- One stands at the heel of each fork of a stacker and stops the pallet there.
- Datum: the fork's top face and its centreline; the fork is 180 mm wide.
- Support: two upright gussets, 20 thick, centred 69 each side. Their front ends lie in one plane and are flat up to 72 high.
- The pallet's edge meets the stop over its full width, 0 to 44 above the fork. If a pallet jams, one stop may take the drive's full 2.6 kN.
- Goods on the pallet may lean on it with 0.5 kN, up to 150 high or more.
- A 12 mm distance sensor looks forward on the centreline, 18 above the fork, from 19 behind the gussets' front plane. Its view must stay free.
- 300 a year.

A flat plate across the two gussets is enough. It is S235, 6 mm thick, laser-cut and welded to their front ends.

It is as wide as the fork, 180 mm, and reaches 175 above it, so it catches the pallet's boards and the lowest goods. The pallet's edge lies across both gussets, so even 2.6 kN goes straight through the plate into them, at under 2 MPa. Goods leaning with 0.5 kN on the top edge bend it about the gussets' upper ends with roughly 50 MPa.

The sensor looks through a slot 24 mm wide, twice its own diameter. The slot is open at the bottom, so dirt falls out instead of collecting in front of the lens. The plate starts 6 mm above the fork. Its upper corners are rounded at 45 mm and its lower ones at 15, because loads and hands pass close by.

The part in build123d (millimetres):

```python
"""Load stop, drawn lying on its back face. x runs across the fork from its centreline; y is the height above the floor, and the raised fork's top face lies at y = FORK_Z, which is 620."""

import functools
import math
from build123d import *

SENSOR_D = 12
BASE_Z = 76
BASE_T = 12
BASE_TOP = BASE_Z + BASE_T
LIFTED = 266
FORK_Z = BASE_TOP + 2 * LIFTED
FORK_W = 180
STOP_H, STOP_T = 175, 6
SENSOR_RISE = 18
STOP_SENSOR_Z = FORK_Z + SENSOR_RISE


def outline(points):
    """A face through corners (x, y), or (x, y, radius) where they are rounded."""
    corners, edges = [], []
    for k, point in enumerate(points):
        p, before, after = (Vector(*points[i % len(points)][:2]) for i in (k, k - 1, k + 1))
        if len(point) < 3 or not point[2]:
            corners.append([p])
            continue
        u, v = (before - p).normalized(), (after - p).normalized()
        half = math.radians(u.get_angle(v)) / 2
        reach = point[2] / math.tan(half)
        corners.append([p + u * reach, p + (u + v).normalized() * (point[2] / math.sin(half) - point[2]), p + v * reach])
    for corner, following in zip(corners, corners[1:] + corners[:1]):
        if len(corner) == 3:
            edges.append(Edge.make_three_point_arc(*corner))
        if (corner[-1] - following[0]).length > 1e-6:
            edges.append(Edge.make_line(corner[-1], following[0]))
    face = Face(Wire(edges))
    return face if face.normal_at().Z > 0 else -face


def span(u0, u1, v0, v1, radius=0):
    return outline([(u0, v0, radius), (u1, v0, radius), (u1, v1, radius), (u0, v1, radius)])


def mirrored(half):
    """The corners of an outline that is symmetric about its second axis."""
    return [*half, *[(-p[0], *p[1:]) for p in half[::-1]]]


@functools.cache
def make_load_stop():
    with BuildPart() as stop:
        with BuildSketch():
            add(outline(mirrored([(FORK_W / 2, FORK_Z + 6, 15), (FORK_W / 2, FORK_Z + STOP_H, 45)])))
            add(span(-SENSOR_D, SENSOR_D, FORK_Z - SENSOR_D, STOP_SENSOR_Z + SENSOR_D, SENSOR_D), mode=Mode.SUBTRACT)  # the load sensor looks through here
        extrude(amount=STOP_T)
    return stop.part


result = make_load_stop()
```
